Where a drone's landing leg meets its skid, one fitting has to join three tubes.

Datum: the point where skid and leg axes cross, 20 mm above the ground. The skid is a level 25 mm tube that passes through; foam sleeves 40 mm across, near its ends, carry it on the ground. The leg is a 25 mm tube with a 1.5 mm wall; it rises from here, leaning 21° inward from upright. A level tie comes from the opposite leg and ends in a tongue 6.1 mm thick and 12 high. It turns on an M4 screw parallel to the skid, 72 mm up the leg's axis and 21 mm inward from it. The tongue runs 5 mm past the screw; 18 mm before it the tie widens to 25 mm.

A hard touchdown sends 2.4 kN up the leg and 0.9 kN into the tie. Leg and tie must come off for repair. Grit, water, grass. 120 a year.

I mill it from 6061 flat bar, because two bores and a slot must agree in angle and a weld would soften the alloy.

The leg stands in a sleeve, 29.5 mm outside and 25.1 inside, 72 mm deep. Its end rests on solid metal 16 mm from the skid's axis, so touchdown goes straight into the skid and doesn't rely on clamping.

On the inner side the sleeve carries a fin, 20 mm wide, split by a 6.2 mm slot. One slot does two jobs: two M4 screws, at 32 and 50 mm, pinch it onto the leg, and the third, at 72 mm, holds the tie's tongue in its upper end. In double shear that screw sees about 51 MPa from 0.9 kN.

The skid slides through a 25.2 mm bore, chamfered at both mouths, and a set screw locks it. The block's lower corners are rounded by 12 mm. Leaning at 21°, it then reaches 17.5 mm below the axis and clears flat ground by 2.5 mm until the foam squeezes or the skid bends.

The model, in build123d:

```python
"""Foot. The skid runs along x, the leg along z, and the fin points inward."""

from build123d import *

CLEAR = {3: 3.4, 4: 4.5, 5: 5.5}
LEAD_IN = 0.5  # chamfer at the mouth of a tube's bore
TUBE_D = 25
TUBE_BORE, CLAMP_BORE = TUBE_D + 0.2, TUBE_D + 0.1  # where no slit closes it, and where one does
LEG_FROM = 16
FOOT_W, FITTING_W, FITTING_ROUND, FOOT_L, FOOT_D, FOOT_BACK = 30, 32, 12, 88, 29.5, 17
FIN_W, FIN_OUT, FIN_ROUND, FIN_SLOT, FIN_SLOT_FROM = 20, 28, 7.5, 6.2, 22
FIN_SCREW_Y, PINCH_SCREWS, TIE_PIN = 21, (32, 50), 72
UP, DOWN = (Align.CENTER, Align.CENTER, Align.MIN), (Align.CENTER, Align.CENTER, Align.MAX)
CUT = Mode.SUBTRACT
ALONG_X = Rot(0, 90, 0)


def outline(rows, plane=Plane.XY):
    """A polygon through rows of (a, b, corner radius)."""
    with BuildSketch(plane) as sketch:
        Polygon(*[row[:2] for row in rows], align=None)
        for a, b, radius in (row for row in rows if any(row[2:])):
            fillet(sketch.vertices().sort_by_distance((a, b, 0))[0], radius)
    return sketch.sketch


def lead_in(d, mouths):
    """Cones that chamfer a bore of that diameter at its mouths, whose z points out."""
    return [mouth * Solid.make_cone(d / 2, d / 2 + LEAD_IN, LEAD_IN, Plane.XY.offset(-LEAD_IN)) for mouth in mouths]


def foot_outline():
    """The sleeve round the leg, with its clamping fin."""
    with BuildSketch() as plan:
        Circle(FOOT_D / 2)
        Rectangle(FIN_W, FIN_OUT, align=(Align.CENTER, Align.MIN))
        fillet(plan.vertices().filter_by(lambda v: abs(abs(v.X) - FIN_W / 2) < 0.01 and v.Y < FIN_OUT - 1), FIN_ROUND)
        fillet(plan.vertices().group_by(Axis.Y)[-1], 2)
    return plan.sketch


half = FITTING_W / 2
with BuildPart() as foot:
    extrude(outline([(-half, -half, FITTING_ROUND), (FOOT_BACK, -half, FITTING_ROUND), (FOOT_BACK, LEG_FROM), (-half, LEG_FROM)], Plane.YZ), amount=FOOT_W / 2, both=True)
    with BuildSketch(Plane.XY.offset(LEG_FROM)):
        add(foot_outline())
        Circle(CLAMP_BORE / 2, mode=CUT)
    extrude(amount=FOOT_L - LEG_FROM)
    add(lead_in(CLAMP_BORE, [Pos(0, 0, FOOT_L)]), mode=CUT)
    with BuildSketch(Plane.XZ):
        SlotCenterPoint((0, FOOT_L), (0, FIN_SLOT_FROM + FIN_SLOT / 2), FIN_SLOT)
    extrude(amount=-FIN_OUT, mode=CUT)
    with Locations(ALONG_X):
        Hole(TUBE_BORE / 2)
    add(lead_in(TUBE_BORE, [Rot(0, way * 90, 0) * Pos(0, 0, FOOT_W / 2) for way in (-1, 1)]), mode=CUT)
    with Locations(*[Pos(0, FIN_SCREW_Y, z) * ALONG_X for z in (*PINCH_SCREWS, TIE_PIN)]):
        Cylinder(CLEAR[4] / 2, FOOT_W, align=UP, mode=CUT)
        Cylinder(2, FOOT_W, align=DOWN, mode=CUT)
    with Locations(Rot(-90, 0, 0)):
        Cylinder(2, FITTING_W, align=UP, mode=CUT)

result = foot.part
```
